A floor robot's bumper is a half ring, open at the top, that moves back 3 mm when it hits something; this part closes it, hides the gap to the robot's deck, and ends the travel. At a height of 65 mm above the floor the bumper's wall runs from 149.15 to 151.05 mm radius about its own centre, and this part is to be welded there; the wall carries an energy director for ultrasound, a ridge 0.8 mm wide and 0.45 high. The deck's underside is at 69 mm and its edge has a radius of 144 mm about a point 2 mm behind the bumper's centre at rest; below it a rib of 140 mm radius, 140 mm wide across the nose, centred 3 mm behind the bumper's centre and reaching down to 66.7, is there to be struck, with some 25 N on average in a knock. On either side the bumper ends about 8 mm ahead of the robot's rear wall. Sensor boards in the bumper end below 55 mm; 60,000 a year.

The stop gives the inner edge. If it has the rib's own radius, 140 mm, then after 3 mm the two centres coincide and the edge meets the rib along its whole arc. A larger radius would strike at one point, a smaller one at the rib's two ends. The 25 N is an average, and the peak may be several times that. But even 250 N, on an arc 147 mm long and a flange 1.8 mm thick, is only about 1 MPa, which is nothing for ABS.

That flange lies at 66.9 to 68.7, so it slides 0.3 mm under the deck. At the nose it reaches 2 mm under the deck's edge at rest and 5 when pressed, so no gap opens there. Only at the ring's two ends does a slot of about 8 mm stay open before the rear wall, 5 when pressed.

I mould it in ABS, which welds well by ultrasound to a bumper of the same plastic. The weld face is flat, since the bumper carries the energy director, and 2 mm wide, matching the wall. Beside it a lip 1.3 mm thick reaches 1.5 mm down inside the bumper with 0.1 of play. It centres the cap for welding and hides the flash on the inside. Outside, nothing covers the seam, so the weld's depth must be set to stop the melt short of the outer face. The outer edge has a radius of 3.4, and the section thickens there from the flange's 1.8 mm to about 3.3 above lip and weld face. So thick an edge sinks if it is starved, so the mould is to be fed straight into it, on its inner side between lip and flange, where the gate's mark is hidden and the gate can be almost 2 mm thick. Through the lip the feed would freeze long before the edge does.

The model, in build123d:

```python
"""Bumper cap. z = 0 is the floor and the nose points to -y; the origin is the centre of the deck's edge, 2 mm behind the bumper's centre."""

from build123d import *

RADIUS = 151.5
DRAFT = 0.7
DECK = 69
SHOULDER = (129, 0.3), (160, 12.4)  # line on which the rear wall begins
BUMPER_Y = -2
BUMPER_Z = 21
BUMPER_TOP = 65


def poly(*corners):
    """A closed outline; a third number rounds that corner."""
    with BuildSketch(mode=Mode.PRIVATE) as sketch:
        Polygon(*[c[:2] for c in corners], align=None)
        for x, y, r in (c for c in corners if len(c) > 2 and c[2]):
            fillet(sketch.vertices().sort_by_distance((x, y, 0))[0], r)
    return sketch.face()


def symmetric(half):
    """The outline whose right half has these corners."""
    return poly(*half, *[(-c[0], *c[1:]) for c in reversed(half)])


def block(sketch, z0, z1, draft=DRAFT):
    """The sketch extruded from z0 to z1, narrowing by the draft."""
    way = (0, 0, 1 if z1 > z0 else -1)
    body = extrude(Pos(0, 0, z0) * sketch, abs(z1 - z0), dir=way, mode=Mode.PRIVATE).solid()
    walls = [f for f in body.faces() if abs(f.normal_at().Z) < 0.01]
    return body.draft(walls, Plane((0, 0, z0), z_dir=way), draft) if draft else body


def turned(*profile, x=0, y=0):
    """A profile of (radius, z) corners revolved about an upright axis."""
    return Pos(x, y) * revolve(Plane.XZ * poly(*profile), Axis.Z, mode=Mode.PRIVATE).solid()


def common(a, b):
    return Part(a.intersect(b).solids())


def ahead(back=0):
    """The plan ahead of the rear wall's ends."""
    (x0, y0), (x1, y1) = SHOULDER
    return symmetric([(x1, -170), (x1, y1 + back), (x0, y0 + back)])


def bumper_ring(*profile):
    """A profile revolved round the bumper's centre, and cut off about 8 mm ahead of the line on which the rear wall begins, parallel to it."""
    return common(turned(*profile, y=BUMPER_Y), block(ahead(-8), BUMPER_Z - 4, 80))


BUMPER_LEAN = 0.45

r, top = RADIUS - BUMPER_LEAN, DECK - 0.3
with BuildPart() as cap:
    add(bumper_ring((r, BUMPER_TOP), (r, top, 3.4), (140, top), (140, top - 1.8), (r - 3.4, top - 1.8), (r - 3.3, BUMPER_TOP - 1.5), (r - 2, BUMPER_TOP - 1.5), (r - 2, BUMPER_TOP)))

result = cap.part
```
